Please design the sheet that closes the top of a bench robot's chamber and ties its two side walls together.

Datum: the door's pivot axis, on the machine's centreline; y is rearward.
- The side walls are 2 mm steel, inner faces at x = ±320, tops 15 above the axis. An M5 pivot screw passes through each wall on the axis and carries up to 80 N from a gas spring.
- Three units hang below on M3 screws: a light bar at x = ±245, y = -150; a UV lamp at x = ±250, y = -73; a camera at x = 0, y = -92 and -132. Together they weigh 345 g.
- The lamp is 23 deep. The moving head passes underneath, its top 12 below the axis.
- The back wall's front face is at y = 205. A cable arm passes over that wall, 3 below the axis, and its wires reach up to 8 above the axis.
- The outer roof is at least 35 above the axis.

Nobody can reach above the sheet once it is fitted. 300 a year.

The sheet has to join the walls, stiffen them at the pivots and take screws from below. One piece of 2 mm DC01, laser-cut, folded and powder-coated, does all three.

It is 640 wide and 369 long, ending 1 short of the back wall's face. A flange 25 deep folds down inside each wall. The pivot screw passes through wall and flange, so 4 mm of steel carries the 80 N. Two M4 screws a side hold the flange to the wall.

All the M3 and M4 holes are sized for clinch nuts, 4.2 and 5.4. No spanner could hold a loose M3 nut above the sheet, and the M4 nuts, on the flanges' inner faces, let their screws be driven from outside alone. The inside bend radius is 2.

The underside lies 13 above the axis, which leaves 2 mm between lamp and head. Under its own weight the sheet sags about 0.5 mm with its ends held rigidly and 2.4 mm with them free to turn. The screwed flanges lie somewhere between, so this clearance must be measured.

CAD program (OpenSCAD, mm):

```openscad
// Ceiling. The origin is not the brief's datum: the pivot axis lies at y = 40, z = 492.

$fn = 96;
eps = 0.1;

SHEET = 2;
INNER = 320;
CEILING_Z = 505;
WALL_Y = 245;
PIVOT = [40, 492];
LIGHT_Y = -110;
UV_LAMP_Y = -15;
CAMERA_Y = -72;
CLEARANCE_M5 = 5.5;
CLINCH_M3 = 4.2;  // holes for self-clinching nuts
CLINCH_M4 = 5.4;

top = CEILING_Z + SHEET;
bottom = 482;
front = -125;
rear = WALL_Y - 1;

// A flat-bottomed section with its two top corners rounded.
module arch(half, low, high, r) {
    hull() {
        for (s = [-1, 1])
            translate([s * (half - r), high - r]) circle(r);
        translate([-half, low]) square([2 * half, 1]);
    }
}

// Sheet bent at an inside radius of its thickness.
module folded() {
    difference() {
        arch(INNER, bottom, top, 2 * SHEET);
        arch(INNER - SHEET, bottom - eps, top - SHEET, SHEET);
    }
}

// Holes through both side flanges at (y, z).
module flanks(d, y, z) {
    for (s = [-1, 1])
        translate([s * (INNER - SHEET / 2), y, z])
            rotate([0, 90, 0])
                cylinder(d = d, h = SHEET + 2 * eps, center = true);
}

// A hole through the top at (x, y).
module top_hole(d, x, y) {
    translate([x, y, CEILING_Z - eps])
        cylinder(d = d, h = SHEET + 2 * eps);
}

difference() {
    translate([0, rear, 0])
        rotate([90, 0, 0])
            linear_extrude(rear - front) folded();

    // ceiling
    for (y = [-70, 190])
        flanks(CLINCH_M4, y, PIVOT[1]);

    // light
    for (x = [-245, 245])
        top_hole(CLINCH_M3, x, LIGHT_Y);

    // uv lamp
    for (x = [-250, 250])
        top_hole(CLINCH_M3, x, UV_LAMP_Y - 18);

    // camera
    for (y = [-20, 20])
        top_hole(CLINCH_M3, 0, CAMERA_Y + y);

    // pivots
    flanks(CLEARANCE_M5, PIVOT[0], PIVOT[1]);
}
```
